Give the operator access to an electrical cabinet through a small sealed door. Dimensions are from the cabinet's front face, centre line and underside, seen from the front.

The space runs from a fixed panel's edge at 41 mm right to the side wall's inner face at 337 right, and from 3 to 297 in height. Hinge pins of 6 diameter stand at top and bottom, 318 right and 15 behind the front; a 1.6 washer lies on the lower one. A stop pin of 6 diameter has its centre 63 right and 31 back.

A hollow seal, 36 high when free, is glued behind the door. It closes against a frame 34 back and wants about 5 of squeeze. A quarter-turn lock with an M16 body sits 78 right and 154 up.

The door must open past 90°. Dusty hall, hand force only, 40 doors yearly.

Seal squeeze fixes the sheet: 3 thick plus the 36 seal, less 34 to the frame, gives 5. I use laser-cut and folded S235, painted.

The door is 286 wide, leaving 2 to the panel, and 290.8 high, leaving 1.6 above and 1.6 below, where the washer lies. Top and bottom edges fold back 28. These returns stiffen the door, carry the hinge holes and end exactly on the stop pin, whose front is at 28. The 6.3 holes run freely on 6 mm pins.

The hinge axis is 11 from the door's edge and 15 behind its face. The front corner therefore swings on a radius of 18.6, while the side wall is 19 away. That 0.4 is tight: the holes' play on the pins takes 0.15 of it, and a fold that puts the holes 0.3 too far behind the face takes another 0.24. The door as drawn can therefore rub on the wall, even with a thin coating. Before painting, this front edge needs a 1 mm chamfer over its full height; the radius is then 18.0, and 0.8 stays free after the play. In return, no hinge projects from the cabinet.

A 16.3 hole takes the lock.

The part in OpenSCAD (millimetres):

```openscad
// Cabinet door. The origin is the middle of its front face; seen from the front, x points left, y up and z into the cabinet.

$fn = 96;

SHEET = 3;
CABINET_H = 300;
CABINET_FRONT = -315;
DOOR_X = 186;
DOOR_W = 286;
RETURN = 28;
HINGE = [DOOR_X + DOOR_W / 2 - 11, CABINET_FRONT + 15];
DOOR_GAP = 1.6;
DOOR_AT = [DOOR_X, CABINET_H / 2];
LOCK_AT = [78, 154];
eps = 0.01;

// A place on the cabinet's front, as seen from inside a panel centred at middle.
function on_front(point, middle) = [middle[0] - point[0], point[1] - middle[1]];

// A rectangle standing on the x axis, with its two lower corners rounded.
module round_bottom(width, height, radius) {
    hull() {
        for (side = [-1, 1])
            translate([side * (width / 2 - radius), radius])
                circle(radius);
        translate([-width / 2, radius])
            square([width, height - radius]);
    }
}

// The section of a folded U, open upward.
module trough(width, height, thickness) {
    difference() {
        round_bottom(width, height, 2 * thickness);
        translate([0, thickness])
            round_bottom(width - 2 * thickness, height - thickness + eps, thickness);
    }
}

difference() {
    rotate([90, 0, 90])
        linear_extrude(DOOR_W, center = true)
            trough(CABINET_H - 2 * SHEET - 2 * DOOR_GAP, RETURN, SHEET);

    // Lock
    translate(concat(on_front(LOCK_AT, DOOR_AT), -eps))
        cylinder(d = 16.3, h = SHEET + 2 * eps);

    // Hinge pin, through both returns
    translate([DOOR_X - HINGE[0], 0, HINGE[1] - CABINET_FRONT])
        rotate([90, 0, 0])
            cylinder(d = 6.3, h = CABINET_H, center = true);
}
```
